- Links an actuator's rod to the arm that lifts a floor-drying head. The head must yield when somebody steps on it, and float once it is on the floor.
- Datum: the arm's 8 mm lift pin, at rest; heights in millimetres.
- Rod, from above: 18 across, with a 6 mm cross pin at +28 and its end at +19. It must be able to run down 10 more. Pin grip: 25.5.
- Collar on the lift pin: bore 18.2, from -7 to +7. Pin and collar must be able to slide down 38.
- Spring under the collar: inside 20, outside 25, fitted length 80; it pushes with 70 N, 165 N at full travel. A washer 25 across, with an M5 screw, closes it below.
- Both pins are parallel. The arm's opening round the link is 42 × 34.
- Rod load: 400 N peak.
- Spray from the floor; 200 a year.

Two sliding joints lie on one axis, so this is a turned part with two cross slots.

The head is 24.4 mm across, inside the pin's 25.5 mm grip. Its 18.1 mm bore is 29 mm deep and takes the rod. A slot 6.4 mm wide lets the rod's pin travel: the head hangs by the slot's top, and the rod runs down 10 mm to the bore's floor. For the pin alone 16.4 mm of slot would do, but it would end 5.6 mm above that floor: the bore would hold dirty water, and grit that settled there would take from the rod's 10 mm. The slot is therefore 22.5 mm long. Its round end dips 0.5 mm under the bore's floor, to +8.5, and so leaves a gap 3.4 mm wide at floor level on both sides, where water and grit get out.

Below, an 18 mm shank guides collar and spring. The head's underside is the collar's upper stop. A slot 8.2 mm wide and 47 mm long gives the lift pin its 38 mm. The foot is tapped M5, 13 mm deep, for the spring's screw.

At its slot the shank keeps 112 mm²: 400 / 112 = 3.6 MPa. The link is weakest where the head joins the shank, by a ring only 2 mm thick between the head's underside and the bore's floor. The rod's pull bends this ring with a lever of 1.6 mm, on the 44 mm of edge clear of the slot's full width: 6 × 400 × 1.6 / (44 × 2²) = 22 MPa. Even acetal yields only at about 60 MPa, so strength leaves the material open. 6061-T6 holds the thread and cuts quickly. It does not rust, but left bare it pits in spray beside the stainless pins, spring and screw, and its oxide can jam the sliding fits. It is therefore anodised, about 15 µm thick, which the clearances allow.

The part in FreeCAD (millimetres):

```python
"""Give link. Lifts the squeegee, the floor-drying head, only through a spring on its shank, which yields when somebody steps on it. Origin on the lift pin.
Aluminium 6061-T6, anodised about 0.015 thick."""

import FreeCAD as App
import Part
from FreeCAD import Vector

PIN_D = 8
EYE_D = 18
EYE_PIN = 6
FORK_D = 25
FORK_FLOAT = 10
FORK_PIN = 28
FORK_TOP = 38
GIVE = 38
SHANK_D = 18
COLLAR_H = 14
GIVE_L = 80
FORK_SEAT = FORK_PIN - FORK_FLOAT - EYE_D / 2
LINK_D, LINK_SLOT = FORK_D - 0.6, EYE_PIN + 0.4


def cross_slot(bottom, length, width, reach):
    """Upright slot with round ends, running along X to reach on each side."""
    r = width / 2
    low, high = bottom + r, bottom + length - r
    a, b = Vector(-reach, -r, low), Vector(-reach, r, low)
    c, d = Vector(-reach, r, high), Vector(-reach, -r, high)
    wire = Part.Wire([
        Part.Arc(a, Vector(-reach, 0, bottom), b).toShape(),
        Part.LineSegment(b, c).toShape(),
        Part.Arc(c, Vector(-reach, 0, bottom + length), d).toShape(),
        Part.LineSegment(d, a).toShape(),
    ])
    return Part.Face(wire).extrude(Vector(2 * reach, 0, 0))


def float_slot():
    length = FORK_PIN + EYE_PIN / 2 - FORK_SEAT + 0.5  # its round end dips under the bore's floor, to let water and grit out
    return cross_slot(FORK_PIN + EYE_PIN / 2 - length, length, LINK_SLOT, LINK_D)


def link_head(foot):
    """Slides on the actuator's rod. It hangs by the head of its slot, and rises on the rod once the floor carries the load."""
    head = Part.makeCylinder(LINK_D / 2, FORK_TOP - foot, Vector(0, 0, foot))
    bore = Part.makeCylinder(EYE_D / 2 + 0.05, FORK_TOP - FORK_SEAT, Vector(0, 0, FORK_SEAT))
    return head.cut(bore).cut(float_slot())


GIVE_FOOT, GIVE_SLOT, GIVE_THREAD = -COLLAR_H / 2 - GIVE_L, PIN_D + 0.2, 13


def give_slot():
    length = GIVE + PIN_D + 1
    return cross_slot(-GIVE - PIN_D / 2, length, GIVE_SLOT, SHANK_D)


shank = Part.makeCylinder(SHANK_D / 2, GIVE_L + COLLAR_H, Vector(0, 0, GIVE_FOOT))
shank = shank.makeChamfer(0.6, [e for e in shank.Edges if abs(e.CenterOfMass.z - GIVE_FOOT) < 0.001])
shank = shank.cut(Part.makeCylinder(2.5, GIVE_THREAD, Vector(0, 0, GIVE_FOOT)))
link = link_head(COLLAR_H / 2).fuse(shank).removeSplitter()
link = link.cut(give_slot())

result = link
Part.show(result)
```
